We need a base for a thermal flow sensor. It joins a capillary gastight to two gas taps in the block below and carries the sensor's case.

Datum is the midpoint between the taps, on the block's flat top. The taps are at x ±9, each with a 3 x 1 O-ring in a 5.1 mm counterbore in the block. The block has M3 threads at x ±9, y ±7. The capillary is 316L, 0.9 mm outside, and its two ends come down at x ±9; it is never removed. The case stands on top, held by M2 screws at x ±3.3, y ±6.9, which reach 2 mm below it on one side and 3 mm on the other.

The housing leaves an opening of 24.6 x 20.2 mm around the base. Air at 69 bar, 104 bar at proof. Quantity: 3,000 a year.

Each O-ring area, 5.1 mm across, pushes up with 212 N at the 104 bar proof. The nearest screws stand 7 mm to either side, so the base works as a short beam there. At 3.8 mm thick, a strip 6 mm wide less the tube hole sees about 61 MPa, well within 316L.

That thickness also holds the 3 mm of M2 thread the longer case screws need.

The material matches the capillary, so the tube can be laser-welded round its ends on the underside. The sockets are 0.95 mm, 0.025 mm clear all round, which is close enough for a weld without filler.

The outline is a plain 24 x 19.6 mm rectangle, 0.3 mm inside the opening on every side. It is laser-cut from plate and the holes are drilled. The faces are ground, because the underside seals on the O-rings.

CAD program (CadQuery, mm):

```python
"""Sensor base."""

import cadquery as cq

M3_CLEAR = 3.4
M2 = 2
TAP_SPAN = 18
SENSOR_L = 24
SENSOR_W = 19.6
BASE_T = 3.8
SENSOR_SCREWS = [(x, y) for y in (7, -7) for x in (-9, 9)]
TAPS = [(-TAP_SPAN / 2, 0), (TAP_SPAN / 2, 0)]
CASE_SCREWS = [(x, y) for y in (6.9, -6.9) for x in (-3.3, 3.3)]
TUBE_SOCKET = 0.95

result = (
    cq.Workplane("XY")
    .rect(SENSOR_L, SENSOR_W)
    .extrude(BASE_T)
    .faces(">Z")
    .workplane(origin=(0, 0, BASE_T))
    .pushPoints(SENSOR_SCREWS)
    .hole(M3_CLEAR)
    .faces(">Z")
    .workplane(origin=(0, 0, BASE_T))
    .pushPoints(CASE_SCREWS)
    .hole(M2)
    .faces(">Z")
    .workplane(origin=(0, 0, BASE_T))
    .pushPoints(TAPS)
    .hole(TUBE_SOCKET)
)
```
